Please design the sample tube: a 2.0 mL single-use vessel and its lid as a single part, 50 million a year.

Datum: the top face of the hole it hangs in, on the hole's axis. The hole is Ø11.0 mm, 39 deep, with its edge broken by up to 0.3. With the lid shut, keep within 5 mm above the face, 12.5 from the axis along the lid and 7.5 across.

The hole tilts 45° and spins at 20,000 × g. The sample, 1.2 g/mL, then presses with 333 N along the axis, plus the tube's own weight.

Shut, it must hold 1.3 bar of vapour at 100 °C. One thumb closes it with up to 50 N and opens it with up to 30 N. A Ø0.8 needle must pierce the lid on the axis. It is autoclaved open at 121 °C and stored at -80 °C. Pellets should gather in one spot.

Vessel, latch and hinge share one material: unfilled medical polypropylene, which flexes thin and survives 121 °C. It is injection moulded with the lid flat, so the tool needs no side cores, then flexed once to stand upright.

The body is Ø10.8, drafted 0.5°, with a pointed bottom that keeps the pellet near the axis. Its wall grows from 0.7 to 0.85 at the foot, where the spun liquid presses hardest. Twelve ribs under the Ø13 flange carry the tube and lift it 1.3 mm, which keeps the hook 0.4 clear of the hole's face.

A hollow plug seals with a Ø9.55 bead in a Ø9.4 band. Vapour lifts it with 69 mm² × 0.13 MPa = 9 N, and since the press fit weakens when hot, a barb also catches 0.3 under a lug. A window through the tab lets steel form that barb.

The 0.3 mm strap bends and lets the plug centre itself. A 0.4 membrane takes the needle.

The part in build123d (millimetres):

```python
"""Tube, with its lid upright. z = 0 is the tip of its bottom; the top face of the hole it hangs in is at z = 37.5."""

from math import radians, tan
from build123d import *

LENGTH = 40
BODY_D, WALL = 10.8, 0.7
FOOT_H, TIP_R, TIP_ANGLE = 6.5, 2.5, 35
DRAFT = 0.5  # on the wall and the sealing band
EDGE_DRAFT = 3  # on flange, ribs, lid and window
FOOT_WALL = 0.85  # the wall thickens toward the foot, where the spun liquid presses most
FLANGE_D, FLANGE_T = 13, 1.2
EDGE_R, SMALL_R, FINE_R = 0.3, 0.2, 0.12
RIBS, RIB_D, RIB_W, RIB_H = 12, 12.9, 2, 1.3  # full and square, as their feet carry the spun tube
LUG_REACH, LUG_RAMP, LUG_LAND = 7.4, 20, 0.2
LUG_BASE, LUG_FLANK, LUG_R = 12, 62, 1
TICKS = [(12, 50), (20.2, 86), (28, 50), (35.4, 86)]
TICK_H, TICK_DEPTH = 0.7, 0.05  # so shallow that the tube shrinks clear of their steel
MOUTH_D, FLARE_H, THROAT_D = 10.5, 1, 9.6
BAND_FROM, BAND_TO = 2.4, 3.8
OPEN = 90
ROOT_REACH, ROOT_T = 8.5, 1.4
STRAP_X, STRAP_R, STRAP_T = 9.8, 2.25, 0.3
NUB_H, NUB_T, NUB_AT = 1.1, 0.6, 0.65
HINGE_W, NUB_W = 4.8, 1.6
LID_L, LID_H, LID_R, HEEL, HEEL_R = 22, 1.8, 0.5, 9.5, 1.5
LID_T, FLOOR_T, RIM_T = 1.4, 0.8, 1.1  # the plate, the plug's floor and the rim
STOP_AT, STOP_L, STOP_W = 5.7, 0.7, 1.6  # pads before and behind the plug land on the flange with the rim
PLUG_H, BEAD_AT, BEAD_H = 4.4, 3.4, 1.7
PLUG_D, BEAD_D, NOSE_D = 9.2, 9.55, 8.8  # narrowed to enter the bore, with the bead 0.15 over the band
BEAD_LAND = 0.2
PLUG_BORE, PLUG_DRAFT, PLUG_FOOT_R = 8, 0.05, 0.45
MEMBRANE_D, MEMBRANE_T, MEMBRANE_SLOPE = 4, 0.4, 60  # thinned for a cannula
HOOK_H = 2.1  # ends 0.4 above the ribs' feet, clear of the rotor
HOOK_BACK, HOOK_R, HOOK_GAP = 10.3, 2, 0.25
BARB_LAND, BARB_RAMP = 0.15, 0.6
HOOK_W, CATCH, CATCH_PLAY = 1.5, 0.3, 0.2
WINDOW_L, WINDOW_W = 1.1, 2.2
SLOPE, EDGE_SLOPE = tan(radians(DRAFT)), tan(radians(EDGE_DRAFT))
UNDER_FLANGE, ROOT_TOP = LENGTH - FLANGE_T, LENGTH - EDGE_R
HANG = UNDER_FLANGE - RIB_H
FOOT_D, BAND_D = BODY_D - 2 * SLOPE * (UNDER_FLANGE - FOOT_H), BODY_D - 2 * WALL
CREST, CEILING, FLOOR = LID_H / 2, LID_H - LID_T, LID_H - FLOOR_T
HOOK_FACE, BARB_TIP, BARB_Z = LUG_REACH + HOOK_GAP, LUG_REACH - CATCH, -FLANGE_T - CATCH_PLAY
STANDING = (Align.CENTER, Align.CENTER, Align.MIN)
STRAP_START = (STRAP_X, UNDER_FLANGE + STRAP_T / 2)
UPRIGHT = JernArc(STRAP_START, (1, 0), STRAP_R, 180 - OPEN)


def rings(part, height):
    """The full circles among a part's edges at that height."""
    return [edge for edge in part.edges() if edge.is_closed and abs(edge.center().Z - height) < 0.01]


def on_strap(strap, at):
    """A plane along the strap: x points back along it, z to the outside of its bend."""
    point, way = Plane.XZ.from_local_coords(strap @ at), strap % at
    return Plane(point, x_dir=(-way.X, 0, -way.Y), z_dir=(way.Y, 0, -way.X))


def lid_place(strap):
    """Where the lid lies at the strap's end, with its crest level with the strap's back."""
    return on_strap(strap, 1).location * Pos(-HEEL, 0, STRAP_T / 2 - CREST)


def turned(wall, upper):
    """A pointed bottom that lies `wall` inside the skin, carried on up through the points `upper`."""
    foot = (FOOT_D / 2 - wall, FOOT_H)
    with BuildPart() as solid:
        with BuildSketch(Plane.XZ):
            with BuildLine():
                tip = CenterArc((0, TIP_R), TIP_R - wall, -90, TIP_ANGLE)
                TangentArc(tip @ 1, foot, tangent=tip % 1)
                Polyline(foot, *upper, (0, upper[-1][1]), tip @ 0)
            make_face()
        revolve(axis=Axis.Z)
    return solid.part


def bore():
    """The room inside the body."""
    band = [(BAND_D / 2 + SLOPE * (BEAD_AT - depth), LENGTH - depth) for depth in (BAND_TO, BAND_FROM)]
    return turned(FOOT_WALL, [*band, (THROAT_D / 2, LENGTH - FLARE_H), (MOUTH_D / 2, LENGTH)])


def oval(levels, heel):
    """The lid's outline through levels of (height, inset), cut square at the hinge."""
    with BuildPart() as solid:
        for height, inset in levels:
            with BuildSketch(Plane.XY.offset(height)) as outline:
                Ellipse(LID_L / 2 - inset, FLANGE_D / 2 - inset)
                split(bisect_by=Plane.YZ.offset(heel), keep=Keep.BOTTOM)
                fillet(outline.vertices().group_by(Axis.X)[-1], HEEL_R - inset)
        loft(ruled=True)
    return solid.part


def hook():
    """A stiff hook with a round back and a slanted lead-in; the window leaves its barb standing."""
    with BuildPart() as solid:
        with BuildSketch(Plane.XZ) as side:
            Polygon((-HOOK_BACK, CREST), (-HOOK_BACK, -HOOK_H), (-BARB_TIP - BARB_RAMP, -HOOK_H),
                    (-BARB_TIP, BARB_Z - BARB_LAND), (-BARB_TIP, CREST), align=None)
            back, toe = side.vertices().group_by(Axis.Y)[0].sort_by(Axis.X)
            fillet(back, HOOK_R)
            fillet(side.vertices().sort_by_distance(toe)[0], LID_R)
        extrude(amount=HOOK_W / 2, both=True)
        fillet(solid.edges().filter_by(GeomType.CIRCLE), SMALL_R)
    return solid.part


def window():
    """The way through the tab for the steel that forms the barb"""
    with BuildPart() as room:
        with BuildSketch(Plane.XY.offset(BARB_Z)):
            with Locations((WINDOW_L / 2 - HOOK_FACE, 0)):
                SlotOverall(WINDOW_W, WINDOW_L, rotation=90)
        extrude(amount=LID_H - BARB_Z, taper=-EDGE_DRAFT)
    return room.part


def lid():
    with BuildPart() as cap:
        # Plate with its rim and thumb tab, drafted both ways from a crest
        lean = CREST * EDGE_SLOPE
        add(oval([(0, lean), (CREST, 0), (LID_H, lean)], HEEL))
        fillet(cap.edges().group_by(Axis.Z)[-1], LID_R)
        fillet(cap.edges().group_by(Axis.Z)[0], SMALL_R)
        add(oval([(0, RIM_T), (CEILING, RIM_T + lean)], HEEL - RIM_T), mode=Mode.SUBTRACT)
        fillet(cap.edges().filter_by_position(Axis.Z, CEILING - lean, CEILING + lean).filter_by(Plane.XY), SMALL_R)

        # Hollow plug with the sealing bead
        with BuildSketch(Plane.XZ):
            with BuildLine():
                nose, neck = (NOSE_D / 2, -PLUG_H), (PLUG_D / 2, BEAD_H - PLUG_H)
                land = PolarLine((BEAD_D / 2, -BEAD_AT - BEAD_LAND / 2), BEAD_LAND, 90)
                TangentArc(land @ 0, nose, tangent=(0, -1))
                TangentArc(land @ 1, neck, tangent=(0, 1))
                Polyline(neck, (PLUG_D / 2 + PLUG_DRAFT, CEILING), (0, CEILING), (0, -PLUG_H), nose)
            make_face()
        revolve(axis=Axis.Z)
        with Locations((0, 0, -PLUG_H)):
            Cone(PLUG_BORE / 2, PLUG_BORE / 2 - PLUG_DRAFT, PLUG_H + FLOOR, align=STANDING, mode=Mode.SUBTRACT)
        fillet(rings(cap, FLOOR) + rings(cap, CEILING), PLUG_FOOT_R)

        # Membrane
        with BuildSketch(Plane.XY.offset(LID_H - MEMBRANE_T)):
            Circle(MEMBRANE_D / 2)
        extrude(amount=MEMBRANE_T - FLOOR_T, taper=-MEMBRANE_SLOPE, mode=Mode.SUBTRACT)

        # Stop pads
        with BuildSketch():
            with PolarLocations(STOP_AT, 2):
                SlotOverall(STOP_W, STOP_L, rotation=90)
        extrude(amount=CEILING, taper=-EDGE_DRAFT)
        fillet(cap.edges(Select.LAST).filter_by(Plane.XY).group_by(Axis.Z)[-1], FINE_R)

        # Hook
        add(hook())
        add(window(), mode=Mode.SUBTRACT)
    return cap.part


def hinge(strap):
    """The root blends into the strap, which carries the nub and runs into the lid's heel with a radius."""
    with BuildPart() as solid:
        with BuildSketch(Plane.XZ) as side:
            trace(strap, STRAP_T)
            with BuildLine():
                upper = Spline((ROOT_REACH, ROOT_TOP), (STRAP_X, UNDER_FLANGE + STRAP_T), tangents=[(1, 0), (1, 0)])
                lower = Spline((ROOT_REACH, ROOT_TOP - ROOT_T), (STRAP_X, UNDER_FLANGE), tangents=[(1, 0), (1, 0)])
                Line(upper @ 1, lower @ 1)
                Polyline(upper @ 0, (0, ROOT_TOP), (0, ROOT_TOP - ROOT_T), lower @ 0)
            make_face()
            with Locations(Location(strap @ 1, strap.tangent_angle_at(1))):
                Rectangle(EDGE_R, 2 * LID_R, align=(Align.MIN, Align.CENTER))
            fillet(side.vertices().sort_by_distance(strap @ 1)[:2], EDGE_R)
        extrude(amount=HINGE_W / 2, both=True)
        with BuildSketch(on_strap(strap, NUB_AT)):
            RectangleRounded(NUB_T, NUB_W, SMALL_R)
        extrude(amount=-NUB_H)
        fillet(solid.edges(Select.NEW), FINE_R)
    return solid.part


strap = UPRIGHT

with BuildPart() as tube:
    # Flange, and the lug with its lead-in
    with BuildSketch(Plane.XY.offset(UNDER_FLANGE)) as flange:
        Trapezoid(LUG_BASE, LUG_REACH, LUG_FLANK, rotation=90, align=(Align.CENTER, Align.MIN))
        fillet(flange.vertices().group_by(Axis.X)[0], LUG_R)
        Circle(FLANGE_D / 2)
    extrude(amount=FLANGE_T, taper=EDGE_DRAFT)
    split(bisect_by=Plane((-LUG_REACH, 0, UNDER_FLANGE + LUG_LAND), z_dir=(1, 0, -tan(radians(LUG_RAMP)))))
    fillet(tube.edges().group_by(Axis.Z)[-1], EDGE_R)

    # Body, and the ribs that it hangs on
    add(turned(0, [(BODY_D / 2, UNDER_FLANGE)]))
    with BuildSketch(Plane.XY.offset(UNDER_FLANGE)):
        with PolarLocations(RIB_D / 2, RIBS):
            RectangleRounded((RIB_D - BAND_D) / 2, RIB_W, EDGE_R, align=(Align.MAX, Align.CENTER))
    extrude(amount=-RIB_H, taper=EDGE_DRAFT)
    wall = tube.faces().sort_by(SortBy.AREA)[-1]
    fillet(wall.edges().filter_by_position(Axis.Z, HANG - FINE_R, LENGTH), FINE_R)

    add(hinge(strap))
    add(bore(), mode=Mode.SUBTRACT)

    # Scale lines
    for height, arc in TICKS:
        with BuildSketch(Plane.XZ.rotated((0, 0, -90 - arc / 2))):
            with Locations((FOOT_D / 2 + SLOPE * (height - FOOT_H), height)):
                Trapezoid(TICK_H + 2 * TICK_DEPTH, 2 * TICK_DEPTH, 45, rotation=90)
        revolve(axis=Axis.Z, revolution_arc=arc, mode=Mode.SUBTRACT)

    add(lid_place(strap) * lid())

result = tube.part
```
